Frame of a line winch, one of six round a robot's core; 18 a year. Datum: core centre, x across, y along, z outward (mm).

- Drum: axis y -23.3, z 44.3; x -11.5 to 21.5; gear 24 across; bearings 5 x 11 x 4. Line pulls 150 N, gear 112 N.
- Drum sleeve: 20.4 across; 2.2 mm tapping screw at x -1, y -30, its head on z 57.
- Motor rocker: 3 mm pin at y -16, z 57.
- Servo: axis y 31.5, z 56.5; ear screws y 13.5 and 38.5; a link from its horn holds the rocker at y 12, z 71.5, and the horn needs a stop 8° past dead centre.
- Sensor board: x -23.2; screws at y/z -27.5/53.5 and -9.5/56.
- Core post: 11 x 8 at x 15.5, y 19, ending at z 38; M3.
- Covers: M2.5 at x ±16, y ±31, on z 60.5.
- Each end: corner ring 60 from the centre, its axis 54.7° from z; 8.8 mm seat 17 off that axis, at x 14.7 (+y end) or -14.7, M3.
- A 4 mm line eyelet inside each ring.
- Battery: in three of the six it slides out past the gear-side wall, toward +x; its axis runs through the core centre, 54.7° from z, and its flat side lies 14.9 from that axis.

Eighteen a year with this many seats suits printing. PETG is tough enough, and the loads are low: the worst bearing takes about 185 N on 11 x 3.8 mm, or 4.4 MPa.

Two walls carry the drum, a 4 mm one on the sensor's side and a 5 mm one by the gear, each with a boss round its bearing. A bar under the covers' tabs on the drum's side and a sloping beam at each end tie them together. The covers' seats all lie in one plane at z 60.5, which is also the face it is printed on.

Gear mesh depends on the distance from bearing to pivot. Both bearing seats and the pivot bore are therefore printed small and reamed in one jig. Two arms carry the pin near its middle, with a gap between them for a collar.

A post on each end beam holds an eyelet above the ring's edges. The core post has 0.2 mm of play all round, and the wall above it is 3.5 mm thick for the screw.

The part in CadQuery (millimetres):

```python
"""Chassis."""

from math import atan2, cos, degrees, radians, sin, sqrt
import cadquery as cq

CUBE = 62.5
SHEET = 2
TAB_X = 12.6
TAB_Y0 = 26
TAB_Y1 = 36
TAB_SCREW = (16, 31)
RING_SEAT = 60
RING_SCREW_R = 17
LUG_D, SPIGOT_H, LEAD_IN = 8.5, 1.5, 0.5
DECK, KEEL, FAR_BAR_Z = CUBE - SHEET, 36, 55  # top and undersides of the chassis
SPINE_X, CHEEK_X = (-20.5, -16.5), (22, 27)
MOTOR_AT = (-2, 50)
BAR_AT = (12, 71.5)
PIVOT_AT = (-16, 57)
PIVOT_D = 3
ARM_X = (2.8, 13.7)
MODULE = 1
TEETH = 22
GEAR_X = 16.5
MESH_ANGLE = 15
FLANGE_D = 17
DRUM_X = -11.5
GUARD_GAP = 0.3
GUARD_WALL = 1.4
GUARD_SCREW_AT = (-1, -30)
GUARD_SCREW_SEAT = 57
BEARING_D = 11
BEARING_W = 4
BEARING_X = (-17.2, 23.2)
SERVO_TOP = -5
SERVO_AT = (31.5, 56.5)
SERVO_EAR_X = -1.5
SERVO_HOLES = (13.5, 38.5)
CRANK_R = 5.5
PAST_CENTRE = 8
HORN_X = -7.3
HORN_T = 2.2
HORN_W = 4.2
CRANK_PIN_L = 1.8
CRANK_PIN_HEAD = (4.5, 1)
EYELET_HOLE = 4.1
EYELET_L = 3
EYELET_AT, EYELET_TURN, EYELET_TILT, EYELET_BOSS_D, EYELET_POST_D = (1.1, 11, 66), 36, 41, 7.4, 7  # in a corner of the ring's opening
NODE_BOARD_X = -23.2
NODE_BOARD_HOLES = [(-27.5, 53.5), (-9.5, 56)]
POST_AT = (15.5, 19)
POST = (11, 8)
POST_TOP = 38
POST_PLAY = 0.2
PAD_W = 14
PAD_T = 3.5
GUARD_R = FLANGE_D / 2 + GUARD_GAP + GUARD_WALL
GEAR_ROOM_R = MODULE * (TEETH / 2 + 1) + 0.7


def polar(r, angle, centre=(0, 0)):
    return centre[0] + r * cos(radians(angle)), centre[1] + r * sin(radians(angle))


DRUM_AT = polar(MODULE * TEETH, 180 + MESH_ANGLE, MOTOR_AT)
CRANK_ANGLE = degrees(atan2(SERVO_AT[1] - BAR_AT[1], SERVO_AT[0] - BAR_AT[0])) - PAST_CENTRE  # shut: the link's pull holds the horn on its stop
CRANK_PIN_AT = polar(CRANK_R, CRANK_ANGLE, SERVO_AT)
LUG_AT = polar(RING_SCREW_R, 150)
ENDS = {end: cq.Plane((0, 0, 0), (-end, 0, 0), (0, end * sqrt(2), 1)) for end in (1, -1)}
EYELET = (
    cq.Location(EYELET_AT)
    * cq.Location((0, 0, 0), (0, 0, 1), EYELET_TURN)
    * cq.Location((0, 0, 0), (0, 1, 0), EYELET_TILT)
)  # in line with the next winch's drum and the far end of its line


def across(x, at=(0, 0), turn=0, way=1):
    """A place in a winch whose z axis runs across it."""
    return cq.Workplane(cq.Plane((x, *at), (0, *polar(1, turn)), (way, 0, 0)))


def block(xs, ys, zs):
    return cq.Workplane(origin=(xs[0], ys[0], zs[0])).box(
        xs[1] - xs[0], ys[1] - ys[0], zs[1] - zs[0], centered=False
    )


def eyelet_post():
    """It rises from an end beam into the corner ring, and holds an eyelet clear above the ring's edges."""
    x, y, z = EYELET_AT
    eyelet = cq.Workplane(cq.Plane(EYELET))
    return (
        cq.Workplane(origin=(x, y + 0.4, RING_SEAT - 6))
        .circle(EYELET_POST_D / 2)
        .extrude(z - RING_SEAT + 5)
        .union(block((x - EYELET_POST_D / 2, x + EYELET_POST_D / 2), (y + 0.4, 15.5), (RING_SEAT - 6, RING_SEAT)))
        .union(eyelet.circle(EYELET_BOSS_D / 2).extrude(-EYELET_L))
        .cut(eyelet.rect(40, 40).extrude(20))
        .copyWorkplane(eyelet)
        .hole(EYELET_HOLE, 3 * EYELET_L)
    )


seats = [(SPINE_X[0], BEARING_X[0] + BEARING_W, -1), (CHEEK_X[1], BEARING_X[1], 1)]
nose = [(TAB_Y1, 45.5), *[(y, RING_SEAT * sqrt(3) - y * sqrt(2)) for y in (TAB_Y1 + 2, TAB_Y1)], (TAB_Y1, DECK)]  # flush with the ring's seat
underside = [*[(-y, z) for y, z in nose[::-1]], (-24, KEEL), (22, KEEL), *nose]

spine = across(SPINE_X[0]).polyline(underside).close().extrude(SPINE_X[1] - SPINE_X[0])
spine = spine.cut(
    across(SPINE_X[0], (19, 46)).rect(15, 10).extrude(SPINE_X[1] - SPINE_X[0]).edges("|X").fillet(3)
)  # way for the motor and servo leads
cheek = (
    across(CHEEK_X[0])
    .polyline([*underside, (TAB_Y0, DECK), (TAB_Y0, 48), (18, 42), (-10, 42), (-10, DECK)])
    .close()
    .extrude(CHEEK_X[1] - CHEEK_X[0])
)
chassis = spine.union(cheek)
for x0, x1 in ((SPINE_X[0], DRUM_X - 0.4), CHEEK_X):  # bearing bosses
    chassis = chassis.union(across(x0, DRUM_AT).circle(BEARING_D / 2 + 2.5).extrude(x1 - x0))

# Bars under the plates' tabs, and the two arms that carry the pivot pin
chassis = chassis.union(block((SPINE_X[1], CHEEK_X[0]), (-TAB_Y1, -TAB_Y0), (FAR_BAR_Z, DECK)))
for xs in ((SPINE_X[1], -TAB_X), (TAB_X, CHEEK_X[0])):
    chassis = chassis.union(block(xs, (TAB_Y0, TAB_Y1), (53, DECK)))
for x in (-ARM_X[1], ARM_X[0]):
    arm = (
        across(x)
        .polyline([(-TAB_Y0, DECK), (-TAB_Y0, FAR_BAR_Z), (PIVOT_AT[0], PIVOT_AT[1] - 3.2), (PIVOT_AT[0], DECK)])
        .close()
        .extrude(ARM_X[1] - ARM_X[0])
    )
    eye = across(x, PIVOT_AT).circle(3.2).extrude(ARM_X[1] - ARM_X[0])
    chassis = chassis.union(arm.union(eye))

# End beams, each with a post for an eyelet and a lug for the corner ring
lug = (
    cq.Workplane(origin=(*LUG_AT, RING_SEAT + SPIGOT_H))
    .circle(LUG_D / 2)
    .extrude(-6 - SPIGOT_H)
    .faces(">Z")
    .chamfer(LEAD_IN)
)
for end, plane in ENDS.items():
    seat = cq.Workplane(plane).workplane(offset=RING_SEAT)
    beam = (
        seat.polyline([(-end * x, y) for x, y in ((SPINE_X[0], 14.5), (24, 14.5), (CHEEK_X[1], 16.5), (CHEEK_X[1], 20), (SPINE_X[0], 20))])
        .close()
        .extrude(-6)
    )
    root = seat.pushPoints([(LUG_AT[0], LUG_AT[1] + 3.5)]).rect(LUG_D, 7).extrude(-6)
    chassis = (
        chassis.union(beam.union(root))
        .union(eyelet_post().val().moved(plane.location))
        .union(lug.val().moved(plane.location))
        .copyWorkplane(cq.Workplane(plane).workplane(offset=RING_SEAT + SPIGOT_H))
        .pushPoints([LUG_AT])
        .hole(4, 6 + SPIGOT_H)
    )

# Room for the drum's gear, the guard's seat and screw, and the battery's way past the cheek
chassis = (
    chassis.cut(across(GEAR_X - 0.5, DRUM_AT).circle(GEAR_ROOM_R).extrude(CHEEK_X[0] - GEAR_X + 0.5))
    .cut(across(DRUM_X - 0.4, DRUM_AT).circle(GUARD_R + 0.05).extrude(GEAR_X - DRUM_X))
    .copyWorkplane(cq.Workplane(origin=(*GUARD_SCREW_AT, DECK)))
    .cboreHole(2.5, 5, DECK - GUARD_SCREW_SEAT, DECK - FAR_BAR_Z)
    .cut(
        cq.Workplane("XZ")
        .polyline([(CHEEK_X[1] - 3.5, KEEL), (CHEEK_X[1], KEEL), (CHEEK_X[1], KEEL + 2.5)])
        .close()
        .extrude(15, both=True)
    )
)

# Ribs for the servo's ears, and the horn's stop
chassis = (
    chassis.union(
        across(SPINE_X[1])
        .polyline([(12.3, 52.5), (15.8, 52.5), (15.8, DECK), (10.5, DECK), (10.5, 57.5)])
        .close()
        .extrude(SERVO_EAR_X - SPINE_X[1])
    )
    .union(
        across(HORN_X - HORN_T, SERVO_AT, CRANK_ANGLE)
        .pushPoints([(CRANK_R + 1, -HORN_W / 2 - 2)])
        .rect(5.4, 4)
        .extrude(SERVO_TOP - 0.3 - HORN_X + HORN_T)
    )
    .cut(across(HORN_X - HORN_T, CRANK_PIN_AT).circle(3.2).extrude(-(CRANK_PIN_L + CRANK_PIN_HEAD[1] + 0.3)))
    .union(
        across(SERVO_EAR_X)
        .polyline([(36.2, 48), (38, 48.8), (41.5, 53), (41.5, DECK), (36.2, DECK)])
        .close()
        .extrude(HORN_X + 0.5 - SERVO_EAR_X)
    )
    .copyWorkplane(across(SERVO_EAR_X))
    .pushPoints([(y, SERVO_AT[1]) for y in SERVO_HOLES])
    .hole(1.8, 6.5)
)

# Posts for the sensor board, and the pad that takes the core post
for at in NODE_BOARD_HOLES:
    chassis = (
        chassis.union(across(NODE_BOARD_X, at).circle(2.6).extrude(SPINE_X[0] - NODE_BOARD_X))
        .copyWorkplane(across(NODE_BOARD_X, at, way=-1))
        .hole(1.8, 6.7)
    )
chassis = (
    chassis.union(block((2 * POST_AT[0] - CHEEK_X[0], CHEEK_X[0]), (POST_AT[1] - PAD_W / 2, POST_AT[1] + PAD_W / 2), (KEEL, POST_TOP + PAD_T)))
    .cut(
        cq.Workplane(origin=(*POST_AT, KEEL))
        .slot2D(*[size + 2 * POST_PLAY for size in POST], 90)
        .extrude(POST_TOP - KEEL)
    )
    .copyWorkplane(cq.Workplane(origin=(*POST_AT, POST_TOP + PAD_T)))
    .hole(3.4, PAD_T)
)

# Bearing seats, pivot bore, and holes for the tabs' inserts
for face, shoulder, way in seats:
    place = across(face, DRUM_AT, way=way)
    chassis = (
        chassis.copyWorkplane(place)
        .cskHole(BEARING_D - 0.03, BEARING_D + 0.6, 90, abs(face - shoulder))
        .copyWorkplane(place)
        .hole(BEARING_D - 2, abs(face - shoulder) + 1.4)
    )
chassis = (
    chassis.copyWorkplane(across(CHEEK_X[1], PIVOT_AT))
    .cskHole(PIVOT_D - 0.03, PIVOT_D + 0.6, 90, CHEEK_X[1] - SPINE_X[0])
    .copyWorkplane(cq.Workplane(origin=(0, 0, DECK)))
    .rarray(2 * TAB_SCREW[0], 2 * TAB_SCREW[1], 2, 2)
    .hole(3.5, 5.5)
)

result = chassis
```
